- Holds the coil blade of an ironless linear motor and hangs under a carriage.
- Datum: mid-length; y = 0 on the carriage's screw row; z = 0 in the middle of the magnet gap.
- The blade is 162 mm long and 6.8 mm thick, centred on z 0, and points toward +y. It is cast in with resin, at least 0.5 mm thick on each face.
- The seat above is at z 13. M4 screws come down at x 0, ±32 and ±64 and reach 7.6 mm into the bar.
- Room: guide blocks at y −6.5 from z 9.4 up, the base's wall at y −15 below them, magnet track at y 10.5, floor at z −15.6.
- A 6 mm motor lead leaves at the −x end. Inside, five cores join the blade's wires in splices 3 mm thick and 14 mm long. A crimped ring of 7.6 mm on the sheath must hold against a pull. The earth core ends on an M3 ring terminal, screwed down over a toothed washer that bites through anodising; with the screw's head this stands 3.6 mm high.
- Thrust 270 N peak; heat 60 W lasting.
- 200 a year.

Much of the coils' heat leaves through this bar, so it is aluminium 6061-T6, milled from bar stock and anodised. A section of 13 × 26 mm leaves 1.5 mm to the track, 2.5 mm to the guide blocks and 2.6 mm to the floor.

The blade sits in a groove 8 mm wide and 6 mm deep, with 0.6 mm of resin on each face. The blade's plates stop 1 mm short of the groove's floor, so peak thrust shears that resin at only 270/(2 × 162 × 5) = 0.17 MPa on average. The thrust acts 32.5 mm out from the middle of this bond, which adds 6 × 270 × 32.5/(2 × 5 × 162²) = 0.20 MPa crosswise at the blade's ends. Together that is 0.26 MPa, still little for epoxy.

The splices need a room of their own. A pocket of 66 × 12 × 9 mm is milled into the back, starting 8 mm from the end. It cuts 2 mm into the groove, and the coil wires pass there. The lead enters through a 7 mm bore in the end wall, which its 7.6 mm ring can't pass.

Five M4 threads, 9 mm deep, take the carriage's screws. An M3 thread in the back takes the earth terminal, below the guide blocks. Anodising insulates, so the terminal's toothed washer must bite through it to earth the bar.

CAD program (FreeCAD, mm):

```python
"""Upper forcer bar. y = 0 is its back, so the carriage's screw row lies at y = 4."""

import math
import FreeCAD as App
import Part
from FreeCAD import Vector

FORCER_L = 162
PITCH = {3: 0.5, 4: 0.7, 5: 0.8, 6: 1, 8: 1.25}
RUN_OUT = 2  # pitches drilled beyond a blind thread
EDGE_THREAD = 7
POLE = 16
BAR_W, BAR_H, BAR_GROOVE, BAR_GROOVE_W, BAR_SCREW_Y, BAR_THREAD = 13, 26, 6, 8, 4, 9
JUNCTION_X, JUNCTION_L, JUNCTION_H, JUNCTION_Z, JUNCTION_DEPTH, JUNCTION_R = 8, 66, 12, -5.5, 9, 3.5
LEAD_Y = 4.5
LEAD_Z = -7.5
LEAD_BORE = 7
BAR_EARTH_X, BAR_EARTH_Z = 92, -8.5  # the lead's earth core comes out to a screw in the bar's back
AHEAD = Vector(1, 0, 0)
NEAR = Vector(0, -1, 0)


def row(pitch, count):
    return [(i - (count - 1) / 2) * pitch for i in range(count)]


def forcer_screws():
    return row(2 * POLE, FORCER_L // (2 * POLE))


def tap_drill(d):
    return round(d - PITCH[d] + 0.01, 1)


def drilled(d, depth, wide, wide_depth):
    """The room of a blind hole below z = 0 with its drill point, opened to wide as far as wide_depth."""
    tip = depth + d / 2 / math.tan(math.radians(59))
    mouth = Part.makeCylinder(wide / 2, wide_depth, Vector(0, 0, -wide_depth))
    bore = Part.makeCylinder(d / 2, depth - wide_depth, Vector(0, 0, -depth))
    point = Part.makeCone(0, d / 2, tip - depth, Vector(0, 0, -tip))
    return mouth.fuse(bore).fuse(point)


def tapped(d, depth):
    return drilled(tap_drill(d), depth + RUN_OUT * PITCH[d], d, depth)


def junction():
    """The pocket in the bar's back."""
    box = Part.makeBox(
        JUNCTION_L, JUNCTION_DEPTH, JUNCTION_H,
        Vector(JUNCTION_X - FORCER_L / 2, 0, JUNCTION_Z - JUNCTION_H / 2),
    )
    corners = [e for e in box.Edges if abs(e.Length - JUNCTION_DEPTH) < 1e-6]
    return box.makeFillet(JUNCTION_R, corners)


part = Part.makeBox(FORCER_L, BAR_W, BAR_H, Vector(-FORCER_L / 2, 0, -BAR_H / 2))
part = part.cut(Part.makeBox(
    FORCER_L, 2 * BAR_GROOVE, BAR_GROOVE_W,
    Vector(-FORCER_L / 2, BAR_W - BAR_GROOVE, -BAR_GROOVE_W / 2),
))
part = part.cut(junction())  # breaks into the groove, where the wires pass
for x in forcer_screws():
    part = part.cut(tapped(4, BAR_THREAD).translated(Vector(x, BAR_SCREW_Y, BAR_H / 2)))
part = part.cut(Part.makeCylinder(
    LEAD_BORE / 2, JUNCTION_X + JUNCTION_R, Vector(-FORCER_L / 2, LEAD_Y, LEAD_Z), AHEAD,
))
earth = App.Placement(
    Vector(BAR_EARTH_X - FORCER_L / 2, 0, BAR_EARTH_Z),
    App.Rotation(Vector(0, 0, 1), NEAR),
)
part = part.cut(tapped(3, EDGE_THREAD).transformed(earth.toMatrix()))

result = part.removeSplitter()
Part.show(result)
```
